The body of a 24 V brushed motor must hold its magnets, bearings and end cap and carry half of each pole's 0.36 mWb each way round. From its front face, it fits a gearbox pilot of 17.5 mm, 4.3 deep, and two M4 screws 29 mm apart, 2° clockwise of the ears' line, seen from the front. It takes a 15.05 mm bush, 5 long, ending 2.8 mm in front of the face. Two 130° arc magnets, centred across that line, 37.94 mm over their backs, lie from 7.85 to 41.85 mm behind it and need stops ahead and at their left edges, seen from the front, while glue cures, as a hairpin spring spreads their right edges; a 1.5 mm steel ring outside shares their flux. A fan blows outward from 44.8 to 48.5 mm. At 63.7 mm lies the seam between a plastic carrier and a 1.2 mm steel cap, 39.7 mm across; both have three ears a side, 2.3 wide at 5.3 pitch, and the carrier's are 1 mm thick. Make 100,000 a year.

Deep-drawn DC01 gives body, bush seat and flux path in one piece. The wall is 2 mm: with the 1.5 mm ring, 0.18 mWb / (3.5 × 34 mm) is 1.5 T before leakage, while 2 mm alone would need 2.6 T.

The inside is 38 mm, for the magnets. The nose is ironed to 1.2 mm, so a 15 mm seat fits in a 17.4 mm outside. It stands 4 mm high and cannot bottom in the pilot. The mouth is also ironed to 1.2 mm, opening to 39.8 mm for the cap.

Three notches a side, 2.5 wide and 3.3 deep, take the carrier's ears and then the cap's. The 1.1 mm of rim left over is staked down at four places.

Four lances, 1.8 mm deep, stop the magnets: one ahead of each and one beside each. Four vents of 17 by 7.5 mm surround the fan. The front face is tapped M4 through its 2 mm, and zinc plating follows.

CAD program (build123d, mm):

```python
"""Can. z = 0 is the motor's front face, and +z points to the gearbox. Names that end in _AT are stations from the gearbox flange's face, which lies at z = 29.5."""

import math
from build123d import *

LEAD_IN = 0.3  # radius at the square corner of the side vents
FLANGE_T = 3
CASE_L = 26.5
MOTOR_HOLES, MOTOR_HOLE_ANGLE = 29, -2  # the 775 motor's two M4 holes
MOTOR_SCREW_D = 4
MOTOR_AT = -FLANGE_T - CASE_L
CAN_D, CAN_L, CAN_SHOULDER = 42, 66, 2.5
CAN_T, CAP_T = 2, 1.2  # can and flux ring together carry the magnets' flux
IRONED_T, MOUTH_DEPTH, MOUTH_STEP = 1.2, 5.5, 1.4  # the nose and the mouth are ironed thinner, for the bush and the end bell
MOUTH_L, MOUTH_FLARE, MOUTH_RAMP = 3.6, 0.1, 0.6  # the sized band at the open end
NOSE_D, NOSE_H, NOSE_ROOT, NOSE_CORNER, NOSE_HOLE = 17.4, 4, 0.5, 0.6, 9
VENT_W, VENT_L, VENT_CORNER, VENT_AT = 17, 7.5, 2, -76.2
NOTCH_W, NOTCH_DEPTH, NOTCH_PITCH = 2.5, 3.3, 5.3  # three on each side
STAKES, STAKE_W, STAKE_T = 4, 3, 0.55
CAN_ID = CAN_D - 2 * CAN_T
MOUTH_ID = CAN_D + 2 * (MOUTH_FLARE - IRONED_T)
RIM_AT = MOTOR_AT - CAN_L
LUG_T = 1
CAP_AT = RIM_AT + NOTCH_DEPTH - LUG_T  # the cap's inner face
MAGNET_L = 34
MAGNET_ARC = 130
POLES = (90, 270)  # in line with the brushes, so that a coil is commutated at full flux; the flux ring's seam lies over a pole
LANCE_ARC, LANCE_L, LANCE_DEPTH, LANCE_OFFSET = 7, 3, 1.8, 10  # the magnets' stops; all but one lie under the flux ring
BUSH_SEAT = 15
BUSH_L = 5
WASHER_T = 0.5
ROTOR_FLOAT = 0.15
SPACER_L = 8
LAMINATIONS = 56
LAMINATION_T = 0.5
STACK_L = LAMINATIONS * LAMINATION_T
FRONT_BUSH_AT = MOTOR_AT + NOSE_H - IRONED_T - BUSH_L
FRONT_SPACER_AT = FRONT_BUSH_AT - ROTOR_FLOAT - WASHER_T - SPACER_L
STACK_AT = FRONT_SPACER_AT - STACK_L
MAGNET_AT = STACK_AT - (MAGNET_L - STACK_L) / 2
OUTWARD = (Align.MIN, Align.CENTER)


def polar(radius, degrees):
    return radius * math.cos(math.radians(degrees)), radius * math.sin(math.radians(degrees))


MOTOR_SCREW_PLACES = [polar(MOTOR_HOLES / 2, MOTOR_HOLE_ANGLE + half) for half in (0, 180)]


def section(corners, plane=Plane.XZ):
    """A closed outline through (r, z) or (r, z, radius) corners, to revolve or extrude."""
    with BuildSketch() as outline:
        with BuildLine():
            Polyline(*[corner[:2] for corner in corners], close=True)
        make_face()
        for r, z, *radius in corners:
            if radius:
                fillet(outline.vertices().sort_by_distance((r, z, 0))[0], radius[0])
    return plane * outline.sketch


def boss_section(height, sheet, wall):
    """Outside and inside of a drawn bush seat on a sheet whose outer face is z = 0, each from the axis outward."""
    outside = [(0, height), (NOSE_D / 2, height, NOSE_CORNER + wall), (NOSE_D / 2, 0, NOSE_ROOT)]
    inside = [(0, height - wall), (BUSH_SEAT / 2, height - wall, NOSE_CORNER), (BUSH_SEAT / 2, -sheet, NOSE_ROOT + wall)]
    return outside, inside


def can_section(length):
    """Outside and inside of the drawn can, each from the axis to the rim."""
    outside, inside = boss_section(NOSE_H, CAN_T, IRONED_T)
    r, band, step = CAN_D / 2, MOUTH_L - CAN_L, MOUTH_DEPTH - CAN_L
    outside += [(r, 0, CAN_SHOULDER), (r, band + MOUTH_RAMP), (r + MOUTH_FLARE, band), (r + MOUTH_FLARE, -length)]
    inside += [(CAN_ID / 2, -CAN_T, CAN_SHOULDER - CAN_T), (CAN_ID / 2, step + MOUTH_STEP), (MOUTH_ID / 2, step), (MOUTH_ID / 2, -length)]
    return outside, inside


LANCES = [(MAGNET_AT + MAGNET_L, pole + LANCE_OFFSET) for pole in POLES]
LANCES += [(MAGNET_AT + MAGNET_L / 2, POLES[0] + (MAGNET_ARC + LANCE_ARC) / 2)]
LANCES += [(VENT_AT + VENT_L / 2, POLES[1] - (MAGNET_ARC + LANCE_ARC) / 2)]  # at the square corner of a side vent


def vent_outline(square=False):
    """The corners of a vent, across and along the can."""
    back, front = (VENT_AT - MOTOR_AT + end * VENT_L / 2 for end in (-1, 1))
    return [(-VENT_W / 2, back, VENT_CORNER), (VENT_W / 2, back, VENT_CORNER), (VENT_W / 2, front, VENT_CORNER), (-VENT_W / 2, front, LEAD_IN if square else VENT_CORNER)]


staked = True

outside, inside = can_section(CAN_L)
cap_back = CAP_AT - CAP_T - MOTOR_AT
rim_r, rim_h = MOUTH_ID / 2 + IRONED_T, CAN_L + cap_back
with BuildPart() as can:
    revolve(section(outside + inside[::-1]), Axis.Z)
    with Locations(*MOTOR_SCREW_PLACES):  # tapped M4
        Hole(MOTOR_SCREW_D / 2, 2 * CAN_T)
    Hole(NOSE_HOLE / 2)
    for side, square in ((Plane.XZ, False), (Plane.YZ, True)):
        extrude(section(vent_outline(square), side), amount=CAN_D, both=True, mode=Mode.SUBTRACT)
    with BuildSketch(Plane.YZ):
        with Locations((0, -CAN_L)):
            with GridLocations(NOTCH_PITCH, 0, 3, 1):
                Rectangle(NOTCH_W, 2 * NOTCH_DEPTH)
    extrude(amount=CAN_D, both=True, mode=Mode.SUBTRACT)
    if staked:
        for station, angle in LANCES:
            z = station - MOTOR_AT
            for r, mode in ((CAN_ID / 2, Mode.ADD), (CAN_D / 2, Mode.SUBTRACT)):
                ramp = section([(r - LANCE_DEPTH, z), (r, z), (r, z + LANCE_L)])
                revolve(Rot(Z=angle - LANCE_ARC / 2) * ramp, Axis.Z, LANCE_ARC, mode=mode)
        # The rim is driven down and inward over the cap
        with BuildSketch(Plane.XY.offset(cap_back)) as stakes:
            with PolarLocations(rim_r - IRONED_T * rim_h / STAKE_T, STAKES, 45):
                Rectangle(CAN_D / 2, STAKE_W, align=OUTWARD)
        extrude(amount=-rim_h, mode=Mode.SUBTRACT)
        with BuildSketch(Plane.XY.offset(cap_back)):
            add(stakes.sketch_local)
            Circle(rim_r, mode=Mode.INTERSECT)
        extrude(amount=-STAKE_T)

result = can.part
```
